A contrasting plate covers the front of a toy robot's knee and takes the knocks when it falls forwards. It fills an opening in the thigh, whose two shells close round it from left and right. Sizes are in mm below and ahead of the hip axis.

- Opening: from 47.5 to 79 below. Half width 12.2 at the top and 5.6 at the bottom, with straight sides.
- Thigh surface on the centre line: about 26 ahead just above the opening and 25 just below it. At the opening's sides it falls back to about 24 ahead at the top and 25 ahead at 56 below.
- Behind the thigh's wall there is room from about 23.5 ahead just above the opening, and from about 21 just below it.
- Two ribs of the thigh cross behind the opening: one 56 below, its front 25.3 ahead, and one 71 below, its front 24.6 ahead.
- Load: 70 N pushed or pulled anywhere on the plate. No screw or glue line may show.
- One shape for both legs, 200,000 a year.

Since the thigh closes from the sides, it can trap the plate, and no fastener is needed. A tab at each end, 2 mm thick, reaches 2.2 mm past the opening behind the thigh's wall. The tabs are 11 mm wide at the top and 9 mm at the bottom.

The plate is a separate ABS moulding, so it can have its own colour. It is symmetrical and serves both legs. Seen from the front, its sides follow the opening with about 0.05 mm of gap. But the thigh's surface falls back there, and towards the top the back edges of a plain plate would end up to 1.3 mm ahead of it and leave a slit open at each side. So a rim 1.5 mm thick runs along both sides, from the top down to 69 below. It reaches back to 23.2 ahead, at least 0.8 mm behind the surface, and has a notch 2 mm high for the upper rib. The face stands up to about 3.5 mm proud and slopes back at the edges, and a shallow groove crosses it near the top.

At its middle the plate is 4.2 mm thick, and its back lies within 0.2 mm of both ribs. A 70 N push between them, 15 mm apart, gives 70 × 15 / 4 = 260 N mm, or about 10 MPa on a mean thickness of 3 mm. A push at the bottom end, 8 mm past the lower rib, is worse: 70 × 8 = 560 N mm on a width of 14.5 mm, or about 26 MPa. ABS yields at about 40 MPa, so the plate bears both. The price of the solid section is a longer cooling time.

The pull sets the size of the lower tab. Near the bottom end it takes almost the whole 70 N, and since the thigh's wall slopes back there, it bears on the tab's tip: 70 × 2.2 = 154 N mm. On a root 7 mm wide and 1.6 mm thick that would be about 52 MPa, more than ABS bears. At 9 mm wide and 2 mm thick it is about 26 MPa. The leg that joins this tab to the plate is 2.6 mm thick, and its middle lies 3.5 mm from the tip: 70 × 3.5 = 245 N mm, or about 28 MPa with the pull itself. The upper tab is wider and bears less. Pulled at its middle, the plate spans 36 mm between the tabs' tips: 70 × 36 / 4 = 630 N mm, or about 24 MPa.

The model, in build123d:

```python
"""Knee plate. A tab at each end lies behind the thigh's wall, so that the closed thigh traps it."""

import math
from build123d import *

DRAFT = 1.2
PIN_DRAFT = 0.6
PAST = 0.6  # the half at +x runs this far past the middle before it is trimmed and mirrored
BACK = Vector(0, -1, 0)
OUT = Vector(1, 0, 0)
KNEE_PLATE = [(-79, 5.6, 27.2), (-73, 6.8, 28.8), (-65, 8.5, 29.4), (-54, 10.8, 29.6), (-53.2, 11, 29), (-52.4, 11.1, 29.7), (-49.2, 11.8, 29.5), (-47.5, 12.2, 28.4)]  # height, half width, front
KNEE_PLATE_T = 4.2
KNEE_TAB_T = 2
KNEE_TAB_L = 2.2
KNEE_TABS = [(KNEE_PLATE[0][0], -1, 4.5, 20.5), (KNEE_PLATE[-1][0], 1, 5.5, 23.2)]  # root, down or up, half width, front
KNEE_RIM_BACK = 23.2
KNEE_RIMS = [[(6.1, -69, 0), (7.6, -69, 0), (10.1, -57, 0), (8.6, -57, 0)], [(9, -55, 0), (10.5, -55, 0), (12, -47.9, 0), (10.5, -47.9, 0)]]  # below and above the thigh's upper rib


def tan(degrees):
    return math.tan(math.radians(degrees))


def spot(way, u, z, h=0):
    return way * h + (Vector(u, 0, z) if way.Y else Vector(0, u, z))


def oblong(u0, u1, z0, z1, radius=0):
    return [(u0, z0, radius), (u1, z0, radius), (u1, z1, radius), (u0, z1, radius)]


def ring(points, radii):
    """A closed wire through the points, each corner rounded by its radius."""
    stops = []
    for a, b, c, radius in zip(points[-1:] + points, points, points[1:] + points[:1], radii):
        back, on = (a - b).normalized(), (c - b).normalized()
        half = math.radians(back.get_angle(on)) / 2
        run = min(radius / math.tan(half), 0.49 * (a - b).length, 0.49 * (c - b).length)
        rise = run * math.tan(half) * (1 / math.sin(half) - 1)
        stops.append((b + back * run, b + (back + on).normalized() * rise, b + on * run) if radius else (b,))
    arcs = [Edge.make_three_point_arc(*stop) if len(stop) > 1 else None for stop in stops]
    lines = [Edge.make_line(stop[-1], after[0]) for stop, after in zip(stops, stops[1:] + stops[:1])]
    return Wire([edge for pair in zip(arcs, lines) for edge in pair if edge])


def grown(corners, by):
    """The outline (u, v, radius) with each side moved outward."""
    around = list(zip(corners[-1:] + corners, corners, corners[1:] + corners[:1]))
    turn, out = math.copysign(1, sum(b[0] * c[1] - c[0] * b[1] for _, b, c in around)), []
    for a, b, c in around:
        m, n = (Vector(q[1] - p[1], p[0] - q[0]).normalized() * turn for p, q in ((a, b), (b, c)))
        shift = (m + n) * (by / (1 + m.dot(n)))
        out.append((b[0] + shift.X, b[1] + shift.Y, b[2] and max(b[2] + by * math.copysign(1, m.cross(n).Z * turn), 0.3)))
    return out


def prism(way, corners, low, high, grow=0, draft=DRAFT, true_at=None):
    """A drafted extrusion from h = low to high. It narrows along the pull; with a negative draft it widens."""
    ends = [(h, grown(corners, grow - (h - (low if true_at is None else true_at)) * tan(draft))) for h in (low, high)]
    return Solid.make_loft([ring([spot(way, u, z, h) for u, z, _ in end], [c[2] for c in end]) for h, end in ends], ruled=True)


def beyond(way, h=0):
    """All that lies further along the pull than h."""
    return prism(way, oblong(-500, 500, -500, 500), h, h + 500, draft=0)


def behind(way, h=0):
    return beyond(-way, -h)


def stack(levels, inset=0, bevel=0, crown=4):
    """The half at +x of a body that runs straight from level to level. Its top is crowned and bevelled, its bottom drafted."""
    def level(z, rise, corners, way, lean, narrower=0, lower=0):
        whole = grown([*corners, *((-x, y, r) for x, y, r in corners[-2:0:-1])], -inset - narrower)
        half = [(x if 0 < n < len(corners) - 1 else -PAST, y, r) for n, (x, y, r) in enumerate(whole[:len(corners)])]
        return ring([Vector(x, y, z - lower + rise * y + way * (inset * math.hypot(1, rise) + x * tan(lean))) for x, y, _ in half], [c[2] for c in half])

    bevel = bevel - 0.6 * inset
    top = [level(*levels[-1], -1, crown, lower=bevel), level(*levels[-1], -1, crown, narrower=bevel)] if bevel > 0.5 else [level(*levels[-1], -1, crown)]
    return Solid.make_loft([level(*levels[0], 1, DRAFT), *(level(*each, 0, 0) for each in levels[1:-1]), *top], ruled=True)


levels = [(z, 0, [(0, front - KNEE_PLATE_T, 0), (w, front - KNEE_PLATE_T + 0.25, 0), (w, front - 2.2, 0), (w - 1.6, front - 0.8, 2), (0, front, 0)]) for z, w, front in KNEE_PLATE]
lean = tan(PIN_DRAFT)
for k, (z, up, _, front) in zip((0, -1), KNEE_TABS):  # the ends are drafted
    levels[k] = (z + up * lean * front, -up * lean, levels[k][2])
with BuildPart() as plate:
    add(stack(levels, crown=DRAFT) - behind(OUT))
    add([prism(BACK, rim, -26, -KNEE_RIM_BACK, draft=PIN_DRAFT) for rim in KNEE_RIMS])  # from within the plate back past the thigh's surface
    mirror(about=Plane.YZ)
    for z, up, wide, front in KNEE_TABS:
        add(prism(OUT, [(front + on, z - up * (inside + on * lean), 0) for on, inside in ((0, 0.03), (3.5, 0.03), (3.5, 2.6), (0, 2.6))], -wide, wide, draft=0))
        add(prism(BACK, oblong(-wide, wide, *sorted((z - up * 2.6, z + up * KNEE_TAB_L))), -front, KNEE_TAB_T - front, draft=PIN_DRAFT))

result = plate.part
```
